Datum: the crossing of a horizontal socket axis and a vertical strut axis, at the top of a drone's landing leg.
- Joins the leg to the frame, and must unbolt for repair.
- Frame socket: 25.1 bore, 40 deep, its mouth 56 mm inboard. Two M4 bolts enter from below, 9 and 29 mm inside the mouth. They screw into a bar, 8 wide and 6 high, with its back rounded to 23 diameter, which is to be bonded inside this part.
- Strut: 20 mm tube, bonded, its top end 16 mm below the datum; a 3 mm cross pin, parallel to the aircraft's length, sits 37 mm below.
- Load: 250 N upward along the strut, a 3 g landing on one leg.
- A propeller's tips pass 55 mm outboard of the strut's axis.
- Outdoors; 400 a year.

Two accurate fits at right angles, one sliding and one bonded, make this a milled part, in 6061. A 25 mm spigot, 39 mm long, enters the socket. I bore it to 23 mm so that the threaded bar lies snugly against its wall. That leaves 1 mm: the landing gives 250 N × 56 mm = 14 N m, and 14,000 / 435 mm³ = 32 MPa at the socket's mouth, and about 45 on the net section at the first bolt hole.

The strut goes 28 mm deep into a 20.2 mm bore, with 0.1 mm all round for adhesive. The 24 mm collar round it has a reamed hole for the pin.

Between the two, the body is 26 mm square with its edges rounded to 12, so it can be profiled and rounded from two sides. It bends with 24 mm outside and 16 inside. Bores of 18 and 17 mm meet in the knee and take out weight. The spigot and the strut's bore each have a short lead-in.

The part in build123d (millimetres):

```python
"""Leg elbow."""

import functools
import math
from build123d import *

SOCKET_L = 71
SEAT_L = 40
ARM_BOLT_X = (42, 62)
ARM_BOLT_HOLE = 4.1
PIN_D = 3
ARM_D = 25
MID_ROOT = 50
LEG_Y = 177
ELBOW, ELBOW_EDGE, ELBOW_OUT, ELBOW_IN = 26, 12, 24, 16
ELBOW_DROP, COLLAR_D, COLLAR_L, STRUT_SEAT, ELBOW_BORE = 44, 24, 14, 28, 23
ELBOW_RUN = LEG_Y - MID_ROOT - SOCKET_L
STRUT_D = 20
BOND = 0.2
SUB = Mode.SUBTRACT


def outline(*corners):
    """A sketch through corners (x, y) or (x, y, radius)."""
    with BuildSketch() as sketch:
        Polygon(*[c[:2] for c in corners], align=None)
        for corner in corners:
            if len(corner) > 2:
                fillet(sketch.vertices().sort_by_distance((*corner[:2], 0))[0], corner[2])
    return sketch.sketch


def prism(sketch, start, end, plane=Plane.XY, taper=0, mode=Mode.ADD):
    """Extrudes a sketch between two levels of a plane; a taper narrows it toward the end."""
    return extrude(plane.offset(start) * sketch, abs(end - start), dir=plane.z_dir * math.copysign(1, end - start), taper=taper, mode=mode)


def rod(d, a, b, end=None, mode=Mode.ADD):
    """A cylinder, or a cone, from one point to another."""
    way = Vector(b) - Vector(a)
    plane = Plane(a, z_dir=way)
    add(Solid.make_cone(d / 2, end / 2, way.length, plane) if end else Solid.make_cylinder(d / 2, way.length, plane), mode=mode)


def drill(holes):
    """Holes (mouth, direction, diameter, depth, kind); the kind is plain, tap or ream."""
    for at, along, d, depth, _ in holes:
        rod(d, at, Vector(at) + Vector(along) * depth, mode=SUB)


def elbow_outline(run, drop):
    """About the crossing of its two axes: the frame lies toward -X, the strut toward -Y."""
    h = ELBOW / 2
    return outline((-run, -h), (-h, -h, ELBOW_IN), (-h, -drop), (h, -drop), (h, h, ELBOW_OUT), (-run, h))


ELBOW_PINS = [*[((x - SOCKET_L - ELBOW_RUN, -ARM_D / 2, 0), (0, 1, 0), ARM_BOLT_HOLE, 3, "plain") for x in ARM_BOLT_X],
              ((0, COLLAR_L / 2 - ELBOW_DROP, COLLAR_D / 2), (0, 0, -1), PIN_D, COLLAR_D, "ream")]
ELBOW_END, ELBOW_HOLLOW = -ELBOW_RUN - SEAT_L + 1, -10
KNEE_BORE, KNEE_DEPTH, KNEE_WAY, KNEE_END = 17, 43, 18, -1


@functools.cache
def make_leg_elbow():
    neck = ELBOW_DROP - COLLAR_L
    with BuildPart() as part:
        prism(elbow_outline(ELBOW_RUN, neck), -ELBOW / 2, ELBOW / 2)
        rims = part.edges().group_by(Axis.Z)
        fillet([e for e in rims[0] + rims[-1] if e.center().X > 0.1 - ELBOW_RUN and e.center().Y > 0.1 - neck], ELBOW_EDGE)
        rod(ARM_D, (ELBOW_END + 0.5, 0, 0), (-ELBOW_RUN, 0, 0))
        rod(ARM_D - 1, (ELBOW_END, 0, 0), (ELBOW_END + 0.5, 0, 0), end=ARM_D)
        rod(COLLAR_D, (0, -ELBOW_DROP, 0), (0, -neck, 0))
        rod(ELBOW_BORE, (ELBOW_END, 0, 0), (ELBOW_HOLLOW, 0, 0), mode=SUB)
        rod(STRUT_D + BOND, (0, -ELBOW_DROP, 0), (0, STRUT_SEAT - ELBOW_DROP, 0), mode=SUB)
        rod(STRUT_D + BOND + 1, (0, -ELBOW_DROP, 0), (0, 0.5 - ELBOW_DROP, 0), end=STRUT_D + BOND, mode=SUB)
        rod(KNEE_BORE, (0, -ELBOW_DROP, 0), (0, KNEE_DEPTH - ELBOW_DROP, 0), mode=SUB)
        rod(KNEE_WAY, (ELBOW_HOLLOW, 0, 0), (KNEE_END, 0, 0), mode=SUB)
        drill(ELBOW_PINS)
    return part.part


result = make_leg_elbow()
```
